On a track drive shaft, the sprocket's hub must keep its distance from the inner bearing. This part does that.

- The shaft is 30 k6. It is pushed through from outside after this part is in place, and drawn out again to change a sprocket.
- From the bearing's outboard face to the hub's end face: 45 mm.
- The bearing is a 6206. Only its inner ring, about 40 mm outside, turns with the shaft; the outer ring must not be touched.
- The hub's end is 50 mm in diameter.
- Side load along the shaft: up to 2 kN, either way.
- Some damp and dirt get in.
- Quantity: 40 a year.

The job is pure compression between two turning faces, so a plain tube does it. It is turned from C45 bar, parted off at 45 mm, faced and zinc plated against damp.

The outside is 38 mm: it bears on the inner ring and stays about 1 mm inside that ring's edge, clear of the outer ring. The bore is 30.2 mm, which leaves 0.19 mm on the shaft, so the shaft slides through without catching and the sleeve still sits central enough. The section is 418 mm2, and 2 kN presses on it with under 5 MPa.

All edges have a 0.3 mm chamfer, which leads the shaft in and keeps burrs off the bearing's face.

The part in CadQuery (millimetres):

```python
"""Shaft sleeve."""

import cadquery as cq

TRACK_Y = 422
PLATE_T = 8
FRAME_INSIDE = 120
FRAME_IN = TRACK_Y - FRAME_INSIDE / 2 - PLATE_T
BEARINGS = {"6200": (10, 30, 9), "6204": (20, 47, 14), "6206": (30, 62, 16)}  # DIN 625: bore, outside, width
HUB_L = 50
COLLAR_D = 38


def sleeve(bore, outside, length, edge=0.3):
    return (
        cq.Workplane("XY")
        .circle(outside / 2)
        .circle(bore / 2)
        .extrude(length)
        .edges("%CIRCLE")
        .chamfer(edge)
    )


BEARING_W = BEARINGS["6206"][2]
INNER_BEARING_Y = FRAME_IN - 2 - BEARING_W

result = sleeve(30.2, COLLAR_D, TRACK_Y - HUB_L / 2 - INNER_BEARING_Y - BEARING_W)
```
